This wall closes the front of an instrument's rear housing, behind a water bath. Datum: x from the middle, z up from the deck, y back from the wall's front face.

- It fits behind the 16 mm front lips of a steel shell, 601.6 mm wide and 198.8 high inside, with 2 mm inside bend radii.
- The deck has screw holes for M4 at x = -268, -90, 60 and 268, y = 9.
- A water socket with a 30 mm nose passes through at x = -156, z = 137. Its flange has holes for M3 at 21.5 mm to either side.
- A temperature probe, 17.3 mm across corners, passes at x = 0, z = 60. It moves up 3.5 mm and forward when the bath is removed.
- An M4 earth point is needed at x = 80, z = 165.
- A partition of 1.2 mm sheet stands behind the wall, from x = 40 to 41.2, with its front edge at y = 3.8. The housing is lowered over it.
- Splashes and acid vapour reach it.
- Yearly need: 200.

The wall carries little, so 1.2 mm DC01 sheet is enough, cut by laser and bent once. The bend makes a 15 mm foot along the deck, with clinched M4 nuts so that the screws go in from below. The nuts sit 6 mm from the foot's free edge, where their makers ask for about 7. A foot 1 mm longer would hit the lift's bed plate, which begins on the deck at y = 15.8, so a steel stop backs that edge while the nuts are pressed in; without it the edge would bulge.

The sheet is 596 mm wide and 196 high. Its edges then end 0.8 mm short of the shell's inside bends, and it lies flat against the lips, where it is spot-welded. Powder coat follows the welding. The powder does not get in between the lips and the wall, and splashes would rust the bare steel there. So after the coat, a bead of neutral-cure silicone closes both edges of the lap, its open ends at the deck, and the mitres in the lips' top corners.

The socket gets a 31.5 mm hole and two clinched studs. The probe's hole is 28 mm, which leaves 5.3 mm round its corners, enough for the 3.5 mm lift. A 4 mm hole takes the earth stud. Nuts and studs are pressed in before the coat. Their threads are masked, and so is a 10 mm circle round the earth stud on the wall's back, since paint would insulate the earth tag. Once the tag's nut is tight, acid-free grease must cover the circle, or the bare steel rusts there too. A 6 mm slot parts the foot at x = 40, so that it passes the partition as the housing comes down.

The model, in build123d:

```python
"""Housing front. Spot-welded behind the shell's front lip, and sealed there with silicone after the coat. Origin on the deck; the wall's front face, the brief's y = 0, is at y = 168.2 here."""

from build123d import *

CUT = Mode.SUBTRACT
CLINCH_HOLE = 5.4
STUD_HOLE = 3
EARTH_HOLE = 4
SKIN = 1.2
BEND_R = 2


def about(centres, offsets):
    return [(x + u, y + v) for x, y in centres for u, v in offsets]


WIDTH = 604
DECK = 50
HOUSE_FRONT = 167
HOUSE_H = 200
WALL_Y, WALL_FOOT = HOUSE_FRONT + SKIN, 14
WALL_SCREWS = [(x, WALL_Y + 9) for x in (-268, -90, 60, 268)]
BULKHEAD_X = 40
RETURN_X, RETURN_Z, RETURN_WAY, PROBE_X, PROBE_Z, PROBE_WAY = -156, 187, 31.5, 0, 110, 28
SOCKET_STUDS = [(-21.5, 0), (21.5, 0)]
WALL_EARTH = (80, 165)


def folded(plane, thickness, *corners, radius=BEND_R):
    """Section of a bent sheet: one face runs through the corners, and the metal lies to its right."""
    near = [Vector(c) for c in corners]
    ways = [(b - a).normalized() for a, b in zip(near, near[1:])]
    rights = [Vector(w.Y, -w.X) for w in ways]
    far = [p + (m + n) * (thickness / (1 + m.dot(n))) for p, m, n in zip(near, rights[:1] + rights, rights + rights[-1:])]
    with BuildSketch(plane) as section:
        Polygon(*[(p.X, p.Y) for p in far + near[::-1]], align=None)
        for p, q, before, after in zip(near[1:], far[1:], ways, ways[1:]):
            inner, outer = (p, q) if before.cross(after).Z > 0 else (q, p)
            fillet(section.vertices().sort_by_distance(inner)[0], radius)
            fillet(section.vertices().sort_by_distance(outer)[0], radius + thickness)
    return section.sketch


def rounds(d, places, plane=Plane.XY):
    with BuildSketch(plane) as sketch:
        with Locations(*places):
            Circle(d / 2)
    return sketch.sketch


def panes(length, width, places=((0, 0),), plane=Plane.XY, radius=0):
    with BuildSketch(plane) as sketch:
        with Locations(*places):
            RectangleRounded(length, width, radius) if radius else Rectangle(length, width)
    return sketch.sketch


def facing_front(y):
    """Sketch plane at y, with x and z as its axes."""
    return Plane.XZ.offset(-y)


half, face = WIDTH / 2 - 4, facing_front(WALL_Y)
with BuildPart() as wall:
    extrude(folded(Plane.YZ, SKIN, (WALL_Y + WALL_FOOT + 1, 0), (WALL_Y, 0), (WALL_Y, HOUSE_H - 4)), half, both=True)
    extrude(panes(6, 2 * WALL_FOOT + 4, [(BULKHEAD_X, WALL_Y)]), BEND_R + 2 * SKIN, mode=CUT)
    extrude(rounds(CLINCH_HOLE, WALL_SCREWS), SKIN, mode=CUT)  # 6 from the free edge, which a stop backs while the nuts are pressed in
    extrude(rounds(RETURN_WAY, [(RETURN_X, RETURN_Z - DECK)], face), -SKIN, mode=CUT)
    extrude(rounds(STUD_HOLE, about([(RETURN_X, RETURN_Z - DECK)], SOCKET_STUDS), face), -SKIN, mode=CUT)
    extrude(rounds(PROBE_WAY, [(PROBE_X, PROBE_Z - DECK)], face), -SKIN, mode=CUT)
    extrude(rounds(EARTH_HOLE, [WALL_EARTH], face), -SKIN, mode=CUT)

result = wall.part
```
